Design the cap that a user presses to stop a motorised curtain, and finds by feel between two other buttons, 16.8 mm above and below. Depths count outward from the top of its switch, a 2 mm plunger that needs 1.6 N and travels 0.25 mm. The cover's inner face is at 2.1 and its outer face at 3.7, with a round hole of 12.5 mm; two upright ribs inside stand 14.2 mm apart and 1.5 mm high. The cap is laid loose in the cover before the switch board closes it in, and no tolerance may hold the switch pressed. The yearly need is 50,000.

The cap must stay captive, stay square and never preload its switch. I mould it in ABS, parted at the flange.

The round cap is 12.2 mm across and stands 0.2 mm out of the cover. Behind it, a 14 mm square flange is too big for the hole and fits between the ribs with 0.1 mm a side, so it can't turn. The flange sits 0.25 mm behind the cover's inner face, and this play absorbs tolerances that would otherwise press the switch. A 2.6 mm pip, 0.75 mm long, meets the plunger.

The face is dished by 0.4 mm to centre a fingertip, with a ring groove of 1.7 mm radius as the mark to feel.

The gate sits in a notch 0.5 mm deep in the flange's edge, so its stub can't rub on a rib.

CAD program (CadQuery, mm):

```python
"""Stop button. z points out of the cover; z = 0 is the flange's outer face, 1.85 outward of the switch's top.
FACE, BUTTON_Y, BOARD_BACK and BOARD_FRONT are levels on the curtain robot's own axis, which points inward."""

import math

import cadquery as cq

WALL = 1.6
FACE = -15
BUTTON_D = 12.1
BUTTON_FLANGE = 14
BUTTON_PLAY = 0.25
GATE_NOTCH = (0.5, 1.3)  # depth and half width of the notch in a button's flange that its gate lies in
BUTTON_Y = FACE + WALL + BUTTON_PLAY
BOARD_BACK = -8.6
BOARD_T = 1.2
BOARD_FRONT = BOARD_BACK - BOARD_T

mark_r = 1.7

top, dish, (notch, notch_half) = WALL + BUTTON_PLAY + 0.2, 0.4, GATE_NOTCH
radius = ((BUTTON_D / 2 - 0.3) ** 2 + dish ** 2) / (2 * dish)
half = BUTTON_FLANGE / 2
flange_t = 1.1
flare = flange_t * math.tan(math.radians(1))  # the notch widens by this towards the flange's inner face

cap = cq.Workplane("XY").circle((BUTTON_D + 0.1) / 2).extrude(top, taper=1)

# dished top with a ring-shaped mark
cap = cap.cut(cq.Workplane("XY", origin=(0, 0, top - dish + radius)).sphere(radius, direct=(0, 1, 0)))
mark = (
    cq.Workplane("XZ")
    .polyline([(mark_r - 0.6, top), (mark_r, top - dish - 0.45), (mark_r + 0.6, top)])
    .close()
    .revolve(360, (0, 0), (0, 1))
)
cap = cap.cut(mark)

# flange with the gate's notch
flange = (
    cq.Workplane("XY")
    .placeSketch(cq.Sketch().rect(2 * half, 2 * half).vertices().fillet(2))
    .extrude(-flange_t, taper=1)
)
gate = (
    cq.Workplane("XY", origin=(0, half, -flange_t))
    .rect(2 * (notch_half + flare), 2 * (notch + flare))
    .extrude(flange_t, taper=1)
)
cap = cap.union(flange.cut(gate))

# stem that presses the switch
stem_end = BUTTON_Y - (BOARD_FRONT - 1.5)
stem = cq.Workplane("XY", origin=(0, 0, -flange_t)).circle(2.6 / 2).extrude(stem_end + flange_t, taper=1)

result = cap.union(stem)
```
